Two identical halves, meeting on the upright midplane, form the rear frame of an underwater drone (80 a year, sea water). With distances out from the hull's axis and aft of its middle, each carries two thrusters of 51 N on arms 45° above and below level: the ducts, 90 mm at the mouth, start 146 mm out and 200 aft, lean 40° from the hull's axis, are skewed 8°, and hang on three M4 screws 52 mm from their own axis. The 150 mm hull ends 130 aft and its 147.5 mm cap must slide out, past two parked 15 mm plugs, 22 apart, on each diagonal; a steel bar, 10 x 16 mm, enters to 140 aft with its inner face 88 out and an M4 screw at 133; M5 jack screws pull 83 out; a 4 mm pin, 10 above one of them, lets the cap in one way up only; a cap screw 120 aft needs side access; and one arm tip takes an 11 mm antenna base.

So many oblique seats in one piece, 80 times a year, call for printing: resin, built upright with a 30° tilt and painted except on its seats.

Each arm has a 4 mm face with a rim behind it, 4.5 mm thick and reaching 20 mm deep, which makes a channel section. At the arm's root, 51 N × 62 mm on the rims' 600 mm³ gives 5.3 MPa. A collar round each duct holds bonded inserts for the thruster screws.

The port is 150.6 mm, with a 2.5 mm lead-in for the cap. Channels 44 mm wide on the diagonals take two plugs, which need 22 + 15 = 37 mm. Elsewhere the ring is hollow, with ribs.

The bar's socket has 0.8 mm of play in all. A slot across the jack screw's hole takes a steel nut, which spreads the pull. A sleeve leads the cap screw in from the side. One M4 bolt and one 4 mm pin, above and below, join the halves.

The model, in CadQuery:

```python
"""Rear frame half, drawn from the middle of the hull with Z up and -Y aft, which the names call ahead; the finished piece is then turned 30° about X, as it is printed."""

import math
import cadquery as cq

ARM_ANGLE, SWEEP = 45, 45
MOUTH_R, MOUTH_Y, MOUTH_D = 146, 200, 90
ARM_WIDTH = 120
ARM_TAPER = 1.3
DUCT_LEAN, DUCT_SKEW, DUCT_OFFSET = 40, 8, 1.5  # the skew gives roll control
WAIST_W, WAIST_H, WAIST_BLEND = 234, 216, 12
BORDER = 4.5
ROOM_W = 219
ACCESS_D = 10
PLATE, FACE_TIP_R, FACE_CORNER = 4, 205, 14
RING_Y = 180
RING_D = 180
RING_BASE_D = 204
RING_WALL, RING_LIP, RIB_ANGLES = 3, 4.2, (22.5, 67.5)
RING_EDGE = 1.5
PAD_Y = 112
HULL_PLAY = 0.3
JOINT_LUG = 10
JOINT_Z = 88
JOINT_Y = 121
REAR_PIN_Y = 168
PRY_NOTCH = (18, 9, 2)
COLLAR_WALL, PRINT_TILT = 3.5, 30
RIM_INSET, RIM_WALL, RIM_DEPTH = 6.5, 4.5, 20  # a rim behind the face makes a channel section of each arm
PLUG_WAY, PLUG_WAY_Y, PORT_LEAD_IN = 44, 170, 2.5  # four open channels in the rear ring hold the plugs clear of the cap
JACK_X, JACK_NUT, JACK_WEB, GUIDE_D, LOCK_WAY_D = 83, (13, 10, 5), 15, 14, 9
KEY_PIN_Z = 10
KEY_PIN_SUNK = 10
ANTENNA_R = 182
ANTENNA_Y = 220
ANTENNA_ACROSS = 48.5
ANTENNA_BOSS = (17, 6)
ANTENNA_BASE = (11, 12)
COAX_D = 3
EAR_R = 52
EAR_D = 11
EAR_ANGLES = (0, 150, 210)
SEAT_W = 17
INSERT_D, INSERT_LENGTH = 6, 8
TUBE_D = 150
TUBE_FRONT = -148
TUBE_REAR = 130
REAR_LOCK_AT = 10
FLANGE_D = 164
DOWEL_D = 4
DOWEL_LENGTH = 12
CAP_THICK = 14
GUARD_AT = 40
GUARD_THICK = 8
JACK_D = 6
JACK_SHOULDER = 20
JACK_LENGTH = 40
CAP_Y = TUBE_REAR + CAP_THICK
REAR_LOCK_Y = TUBE_REAR - REAR_LOCK_AT
JACK_NUT_Y = CAP_Y + GUARD_AT + GUARD_THICK - JACK_SHOULDER - JACK_NUT[2]
KEEL_X = 88
KEEL_THICK = 10
KEEL_TOP = 8
TONGUE = 28
KEEL_SCREW_Y = 133
SOCKET_WALL = 4
SOCKET_PLAY = 0.8
KEEL_FACE = KEEL_X + KEEL_THICK
CLEAR = {2.5: 2.9, 3: 3.4, 4: 4.5, 5: 5.5, 6: 6.6}


def sin(angle):
    return math.sin(math.radians(angle))


def cos(angle):
    return math.cos(math.radians(angle))


def tan(angle):
    return math.tan(math.radians(angle))


def polar(r, angle):
    return r * cos(angle), r * sin(angle)


def about_y(angle):
    return cq.Location((0, 0, 0), (0, 1, 0), angle)


ARM = about_y(-ARM_ANGLE)
DUCT = cq.Plane(
    origin=(MOUTH_R, -MOUTH_Y, DUCT_OFFSET),
    xDir=(cos(DUCT_LEAN), -sin(DUCT_LEAN), 0),
    normal=(sin(DUCT_LEAN), cos(DUCT_LEAN), -tan(DUCT_SKEW)),
)
POD = ARM * cq.Location(DUCT)
ANTENNA_SEAT = ARM * cq.Location((ANTENNA_R, -ANTENNA_Y, ANTENNA_ACROSS))
SEAM = cq.Plane(origin=(0, 0, 0), xDir=(-1, 0, 0), normal=(0, 0, -1))  # (radius, Y) sections start on the level midplane


def turned(points):
    """A round piece about the Y axis, from the closed (radius, Y) outline of its section."""
    return cq.Workplane(SEAM).polyline(points).close().revolve(360, (0, 0, 0), (0, 1, 0))


def on_arm(along, deep):
    """Radius and Y of a point on an arm's middle plane."""
    return MOUTH_R + along * cos(SWEEP) + deep * sin(SWEEP), -MOUTH_Y - along * sin(SWEEP) + deep * cos(SWEEP)


def half_width(along):
    return ARM_WIDTH / 2 - along * tan(ARM_TAPER)


def face_y(r, deep=0):
    return -MOUTH_Y - (r - MOUTH_R) * tan(SWEEP) + deep / cos(SWEEP)


def ahead_of(inner, outer):
    """All that lies ahead of the cone through two (radius, Y) points."""
    return turned([(0, -400), (0, inner[1]), inner, outer, (outer[0], -400)])


def ahead_of_face(deep):
    return ahead_of(on_arm(-130, deep), on_arm(220, deep))


def corner_arc(centre, radius, first, last):
    """An arc between two directions, given as unit vectors, from its centre."""
    middle = (first + last).normalized()
    return cq.Edge.makeThreePointArc(centre + first * radius, centre + middle * radius, centre + last * radius)


def cross(grow):
    """A long prism on the outline of the frame's face as seen along the hull's axis, grown all round."""
    waist_x, waist_y = WAIST_W / 2 - BORDER + grow, WAIST_H / 2 - BORDER + grow
    blend = WAIST_BLEND + BORDER - grow
    tip_r, corner = FACE_TIP_R + grow, FACE_CORNER + grow
    lean = math.degrees(math.atan(tan(ARM_TAPER) / cos(SWEEP)))
    # Distance of an arm's long edges from the hull's axis
    reach = (half_width(-MOUTH_R / cos(SWEEP)) - BORDER + grow) * cos(lean)

    def waist_normal(t):
        return cq.Vector(waist_y * cos(t), waist_x * sin(t), 0).normalized()

    def blend_centre(t):
        return cq.Vector(waist_x * cos(t), waist_y * sin(t), 0) + waist_normal(t) * blend

    # One quarter of the outline: the two sides of an arm, each with its part of the waist
    edges, tip_ends = [], []
    for side in (-1, 1):
        normal = cq.Vector(*polar(1, ARM_ANGLE + side * (90 - lean)), 0)
        along = cq.Vector(*polar(1, ARM_ANGLE - side * lean), 0)

        # The blend touches both the waist's ellipse and the arm's edge
        axis = 45 + 45 * side
        near, far = 45, axis
        for _ in range(60):
            t = (near + far) / 2
            if blend_centre(t).dot(normal) > reach + blend:
                far = t
            else:
                near = t
        t = (near + far) / 2
        waist_centre = blend_centre(t)

        tip_centre = normal * (reach - corner) + along * math.sqrt((tip_r - corner) ** 2 - (reach - corner) ** 2)
        outward = tip_centre.normalized()
        tip_ends.append(outward * tip_r)
        edges += [
            cq.Edge.makeEllipse(waist_x, waist_y, angle1=min(t, axis), angle2=max(t, axis)),
            corner_arc(waist_centre, blend, waist_normal(t) * -1, normal * -1),
            cq.Edge.makeLine(waist_centre - normal * blend, tip_centre + normal * corner),
            corner_arc(tip_centre, corner, normal, outward),
        ]
    edges.append(cq.Edge.makeThreePointArc(tip_ends[0], cq.Vector(*polar(tip_r, ARM_ANGLE), 0), tip_ends[1]))

    edges += [e.mirror("YZ") for e in edges]
    edges += [e.mirror("XZ") for e in edges]
    outline = cq.Wire.combine(edges, 1e-5)[0].moved(cq.Location(cq.Plane.named("XZ")))
    return cq.Workplane("XZ").add(outline).toPending().extrude(300)


GROOVE_R, PAD_R, RING_BASE_R, LIP_Y = FLANGE_D / 2 + HULL_PLAY, TUBE_D / 2 + HULL_PLAY, RING_BASE_D / 2, RING_LIP - RING_Y
SHOULDER_Y, RING_FOOT_Y = TUBE_FRONT + HULL_PLAY, face_y(RING_BASE_R)
PAD_BORE = [(PAD_R, -PAD_Y - 2), (PAD_R + 1, -PAD_Y), (PAD_R + 1, -90), (0, -90)]


def frame_face():
    """The face of the upper arm, with its rim and the collar that seats a thruster."""
    seat = cq.Plane(POD * cq.Location((0, 0, SEAT_W)))
    ears = [polar(EAR_R, a) for a in EAR_ANGLES]
    collar = (
        cq.Workplane(seat)
        .circle(MOUTH_D / 2 + COLLAR_WALL)
        .extrude(-40)
        .pushPoints(ears)
        .circle(EAR_D / 2)
        .extrude(-40)
    )
    lead_in = cq.Solid.makeCone(MOUTH_D / 2, MOUTH_D / 2 + 1.2, 1.2, cq.Vector(0, 0, SEAT_W - 1)).moved(POD)
    holes = (
        cq.Workplane(cq.Plane(POD))
        .circle(MOUTH_D / 2 + 0.4)
        .extrude(SEAT_W + 15, both=True)
        .union(cq.Workplane(obj=lead_in))
        .union(cq.Workplane(seat).pushPoints(ears).circle(INSERT_D / 2 + 0.15).extrude(-INSERT_LENGTH))
    )
    thruster_room = (
        cq.Workplane(cq.Plane(POD * cq.Location((0, 0, SEAT_W - 0.5)))).circle(EAR_R + EAR_D).extrude(30)
    )
    rim = (
        cross(-RIM_INSET)
        .intersect(ahead_of_face(RIM_DEPTH))
        .cut(cross(-RIM_INSET - RIM_WALL))
        .cut(thruster_room)
    )
    return (
        cross(0)
        .intersect(ahead_of_face(PLATE))
        .union(rim)
        .union(collar)
        .cut(ahead_of_face(0))
        .cut(holes)
    )


def rear_ring_hollow():
    base, inner = RING_BASE_R, PAD_R + 4
    hollow = turned([
        (inner, LIP_Y),
        (RING_D / 2 - 1, LIP_Y),
        (base - RING_WALL, RING_FOOT_Y + 1),
        (base - RING_WALL, -PAD_Y),
        (inner, -PAD_Y),
    ])
    for a in RIB_ANGLES:
        hollow = hollow.cut(cq.Workplane(cq.Plane(about_y(-a))).box(300, 400, RING_WALL))
    hollow = hollow.cut(cq.Workplane("XY").box(300, 400, 2 * JACK_WEB))
    return hollow.cut(cq.Workplane("XY").box(2 * JOINT_LUG, 400, 300))


def pry_notch():
    """In the top of a ring's cone."""
    cone = cq.Plane(
        origin=(0, (RING_FOOT_Y - RING_Y) / 2 - 2, (RING_BASE_R + RING_D / 2) / 2 - 1),
        xDir=(1, 0, 0),
        normal=(0, RING_D / 2 - RING_BASE_R, RING_FOOT_Y + RING_Y),
    )
    return cq.Workplane(cone).box(PRY_NOTCH[0], PRY_NOTCH[1], 2 * PRY_NOTCH[2])


def frame_quarter(bore, window, pin_y, hollow):
    """The main shape of a quarter of the frame; bore is the (radius, Y) outline of the way through the ring."""
    base = RING_BASE_R
    # Ring, and the sleeve under it
    ring = (
        turned([
            (60, -RING_Y),
            (RING_D / 2, -RING_Y),
            (base + 1, face_y(base) + 2),
            (GROOVE_R + 1, face_y(GROOVE_R + 1) + 2),
            (GROOVE_R - 2, -PAD_Y),
            (60, -PAD_Y),
        ])
        .edges("%CIRCLE")
        .filter(lambda e: abs(e.radius() - RING_D / 2) < 0.01)
        .fillet(RING_EDGE)
    )
    windows = cq.Workplane(cq.Plane(ARM * cq.Location((0, SHOULDER_Y + 4, 0)))).box(
        2 * base - 8, 60, window, centered=(True, False, True)
    )
    quarter = frame_face().union(ring).cut(hollow).cut(windows)

    # Lug of the joint between the halves, and the socket for a keel bar
    lug = cq.Workplane("XZ", origin=(0, -PAD_Y, JOINT_Z - 2)).rect(2 * JOINT_LUG, 18).extrude(38)
    socket_w = KEEL_FACE + SOCKET_WALL - PAD_R + 5
    socket = (
        cq.Workplane("XZ", origin=(KEEL_FACE + SOCKET_WALL - socket_w / 2, -PAD_Y, 0))
        .rect(socket_w, 2 * (KEEL_TOP + SOCKET_WALL))
        .extrude(40)
    )
    mouth = (KEEL_X + (KEEL_THICK - SOCKET_PLAY) / 2, -PAD_Y, 0)
    keel_way = (
        cq.Workplane("XZ", origin=mouth)
        .rect(KEEL_THICK + SOCKET_PLAY, 2 * KEEL_TOP + SOCKET_PLAY)
        .extrude(TONGUE + 1)
    )
    keel_lead_in = (
        cq.Workplane("XZ", origin=mouth)
        .rect(KEEL_THICK + SOCKET_PLAY + 2, 2 * KEEL_TOP + SOCKET_PLAY + 2)
        .extrude(1.5, taper=45)
    )
    quarter = (
        quarter.union(lug)
        .union(socket)
        .cut(keel_way)
        .cut(keel_lead_in)
        .cut(turned([(0, -190), *bore, *PAD_BORE]))
    )

    # Holes for the joint's bolt and pin, and for the keel screw, which passes both walls of the socket
    bolt = cq.Workplane("YZ", origin=(0, -JOINT_Y, JOINT_Z)).circle(CLEAR[4] / 2).extrude(JOINT_LUG + 1, both=True)
    pin = (
        cq.Workplane("YZ", origin=(0, -pin_y, JOINT_Z))
        .circle(DOWEL_D / 2 + 0.15)
        .extrude((DOWEL_LENGTH + 1) / 2, both=True)
    )
    keel_screw = (KEEL_FACE + SOCKET_WALL, -KEEL_SCREW_Y, 0)
    return (
        quarter.cut(bolt)
        .cut(pin)
        .cut(cq.Workplane("YZ", origin=keel_screw).circle(CLEAR[4] / 2).extrude(-30))
        .cut(cq.Workplane("YZ", origin=keel_screw).circle(ACCESS_D / 2).extrude(10))
    )


def half_frame(quarter):
    half = quarter.intersect(
        cq.Workplane("XY").box(400, 800, 400, centered=(False, True, False))
    ).mirror("XY", union=True)

    # Boss in one arm's rim for the antenna's base, with a slit that lets its lead in
    seat = cq.Plane(ANTENNA_SEAT)
    boss = cq.Workplane(seat).circle(ANTENNA_BOSS[0] / 2).extrude(-ANTENNA_BOSS[1])
    base = cq.Workplane(seat).circle(ANTENNA_BASE[0] / 2 + 0.15).extrude(-ANTENNA_BASE[1] - 0.5)
    slit = (
        cq.Workplane(cq.Plane(ANTENNA_SEAT * cq.Location((0, 0, 1))))
        .center(0, ANTENNA_BOSS[0] / 2)
        .rect(COAX_D + 0.6, ANTENNA_BOSS[0])
        .extrude(-ANTENNA_BOSS[1] - 1.5)
    )
    half = half.union(boss).cut(base).cut(slit)
    return half.rotate((0, 0, 0), (1, 0, 0), PRINT_TILT)


def make_rear_frame():
    """Half of the rear frame. Its plain port guides the cap."""
    port = [(PAD_R + PORT_LEAD_IN + 1, -190), (PAD_R + PORT_LEAD_IN + 1, -RING_Y - 1), (PAD_R, PORT_LEAD_IN - RING_Y)]
    quarter = frame_quarter(port, PLUG_WAY, REAR_PIN_Y, rear_ring_hollow()).cut(pry_notch())

    # Channel for two plugs, through the sleeve and out of the ring
    sleeve_way = cq.Workplane(cq.Plane(ARM)).box(2 * GROOVE_R + 2, 400, PLUG_WAY)
    ring_way = cq.Workplane(cq.Plane(ARM * cq.Location((0, -PLUG_WAY_Y - 20, 0)))).box(
        RING_BASE_D, 20, PLUG_WAY, centered=(True, False, True)
    )
    quarter = quarter.cut(sleeve_way).cut(ring_way)

    # Funnel and nut slot for a jack screw, and the hole for the key pin
    nut_slot = (
        cq.Workplane("XZ", origin=(JACK_X + JACK_NUT[0] / 2 + 0.2 - 10, -JACK_NUT_Y - JACK_NUT[2], 0))
        .rect(20, JACK_NUT[1] + 0.4)
        .extrude(-JACK_NUT[2] - 0.3)
    )
    quarter = (
        quarter.copyWorkplane(cq.Workplane("XZ", origin=(JACK_X, -RING_Y, 0)))
        .pushPoints([(0, 0)])
        .cskHole(CLEAR[JACK_D], 8, 60, depth=RING_Y - JACK_NUT_Y - 1)
        .pushPoints([(0, 0)])
        .hole(CLEAR[5], JACK_LENGTH - GUARD_THICK)
        .pushPoints([(0, KEY_PIN_Z)])
        .hole(DOWEL_D + 0.3, KEY_PIN_SUNK)
        .cut(nut_slot)
    )

    # Sleeve that leads the keel screw and the cap's lock screw in from the side
    guide = (
        cq.Workplane("YZ", origin=(KEEL_FACE + SOCKET_WALL, 0, 0))
        .moveTo(-(KEEL_SCREW_Y + REAR_LOCK_Y) / 2, 0)
        .slot2D(KEEL_SCREW_Y - REAR_LOCK_Y + GUIDE_D, GUIDE_D)
        .moveTo(-KEEL_SCREW_Y, 0)
        .circle(ACCESS_D / 2)
        .extrude(ROOM_W / 2 - 1 - KEEL_FACE - SOCKET_WALL)
    )
    lock_way = cq.Workplane("YZ", origin=(0, -REAR_LOCK_Y, 0)).circle(LOCK_WAY_D / 2).extrude(ROOM_W / 2)
    return half_frame(quarter.union(guide).cut(lock_way))


result = make_rear_frame()
```
